- Keeps a cable bundle from touching a fast hollow shaft in a robot's forearm joint.
- The bundle: two 4 mm air hoses and the leads of two motors and a valve, about 80 mm² in section. It twists ±200° and must be free to turn.
- Forearm: a 40 mm bore, 5 mm deep, with a 25 mm passage behind. Measure from this bore's floor.
- Gear: its output face, with a 30 mm opening, is bolted down at 5.5 mm.
- Shaft: 21 mm bore, up to 2,900 rpm. A pulley on its end narrows to 20 mm and finishes at 67.5 mm.
- Greased surroundings, no service.
- 600 a year.

The bundle needs all the room that the shaft can spare, so the wall is thin. I turn the sleeve from acetal rod, which is slippery and kind to hoses.

The tube is 19 mm outside, 0.5 mm clear of the pulley's bore all round and 1 mm clear of the shaft. A 1.25 mm wall leaves a 16.5 mm bore, and the bundle fills 37% of it. With a 2 mm wall it would fill 45%.

The head is 40.08 mm across, a light press in its bore. It is 5.45 mm thick, so the gear's face passes 0.05 mm above it and overlaps it by 5 mm a side: it can't work out. The tube is 70.5 mm long and ends 3 mm past the pulley. Both mouths are opened out, the head's to 23.5 mm, so that no edge saws at the bundle.

CAD program (build123d, mm):

```python
"""J4 cable sleeve."""

import math
from collections import namedtuple
from build123d import *

Bolts = namedtuple("Bolts", "d count screw")
Gear = namedtuple("Gear", "size ratio grams ring thick ring_bolts hub length hub_bolts pilot pilot_h shaft bore nose hub_first")
GEAR = {
    1: Gear(32, 80, 4500, 142, 24, Bolts(132, 12, 5), 115, 44, Bolts(100, 12, 5), 85, 5, 45, 36, 22, True),
    2: Gear(40, 80, 7700, 170, 28, Bolts(158, 12, 6), 140, 52, Bolts(122, 12, 6), 100, 6, 59, 46, 19, False),
    3: Gear(25, 80, 2100, 110, 20, Bolts(102, 12, 4), 90, 38, Bolts(77, 12, 4), 60, 5, 38, 29, 22, False),
    4: Gear(20, 50, 1380, 90, 18, Bolts(84, 12, 3), 75, 34, Bolts(62, 12, 3), 50, 4, 30, 21, 16, True),
    5: Gear(20, 80, 620, 72, 18, Bolts(65, 8, 3), 40, 29, Bolts(27, 8, 4), 56, 8, 18, 0, 2.5, False),
    6: Gear(17, 50, 460, 62, 22, Bolts(56, 8, 3), 40, 26.5, Bolts(13, 6, 3), 42, 1.5, 18, 8, 0, False),
}
SEAL = {1: (170, 8), 2: (190, 8), 3: (140, 12), 4: (105, 7)}  # outside and width; the lip runs on the gear's ring
PULLEY_W = {1: 18, 2: 18, 3: 12, 4: 10, 5: 8}
PULLEY_SEAT = 2
SLEEVE_HEAD, SLEEVE_PAST, SLEEVE_PLAY, PILOT_ROOM = 5, 3, 0.05, 0.5
SLEEVE_D = {n: GEAR[n].shaft + 10 for n in SEAL}  # the head lies 5 a side under the gear's output face


def rounding(corners):
    """For each corner (a, b, radius) of a closed outline: where its arc starts, passes and ends, and its radius, negative for a right turn."""
    arcs = []
    for before, corner, after in zip([corners[-1], *corners], corners, [*corners[1:], corners[0]]):
        p, r = Vector(corner[:2]), corner[2] if len(corner) > 2 else 0
        if r < 1e-6:
            arcs.append((p, p, p, 0))
            continue
        u, v = (Vector(before[:2]) - p).normalized(), (Vector(after[:2]) - p).normalized()
        half = math.acos(u.dot(v)) / 2
        leg = r / math.tan(half)
        arcs.append((p + u * leg, p + (u + v).normalized() * (r / math.sin(half) - r), p + v * leg, math.copysign(r, v.cross(u).Z)))
    return arcs


def outline(corners):
    """A face in XY through corners, rounded where they have a radius."""
    arcs, edges = rounding(corners), []
    for (start, middle, end, r), following in zip(arcs, arcs[1:] + arcs[:1]):
        if r:
            edges.append(Edge.make_three_point_arc(start, middle, end))
        if (following[0] - end).length > 1e-6:
            edges.append(Edge.make_line(end, following[0]))
    return Face(Wire(edges))


def turned(profile):
    """A solid of revolution about z through (radius, z, corner radius)."""
    return Solid.revolve(Plane.XZ * outline(profile), 360, Axis.Z)


def lathe_body(outer, bore=()):
    return turned([*outer, *(bore[::-1] or [(0, outer[-1][1]), (0, outer[0][1])])])


def sleeve_back(n):
    """Where a sleeve's head ends, behind the gear's output face."""
    return -GEAR[n].length - (GEAR[n].pilot_h + PILOT_ROOM) * GEAR[n].hub_first - SLEEVE_HEAD


def sleeve_profile(n):
    """The tube that keeps the harness off the fast hollow shaft. Its head is pressed into the link, and the gear's output face, bolted over it, traps it."""
    r, head, wall = GEAR[n].bore / 2 - 1, SLEEVE_D[n] / 2 + 0.04, 1.25 if n == 4 else 2
    bore, end = r - wall, GEAR[n].nose - PULLEY_SEAT + PULLEY_W[n] + SLEEVE_PAST - sleeve_back(n)
    top = SLEEVE_HEAD + PILOT_ROOM * GEAR[n].hub_first - SLEEVE_PLAY
    return ([(r, end), (r, top), (head, top), (head, 1), (head - 0.4, 0)],
            [(bore + 0.8, end), (bore, end - 2), (bore, 5), (bore + 1, 2), (bore + 3.5, 0)])


n = 4

with BuildPart() as sleeve:
    add(lathe_body(*sleeve_profile(n)))

result = sleeve.part
```
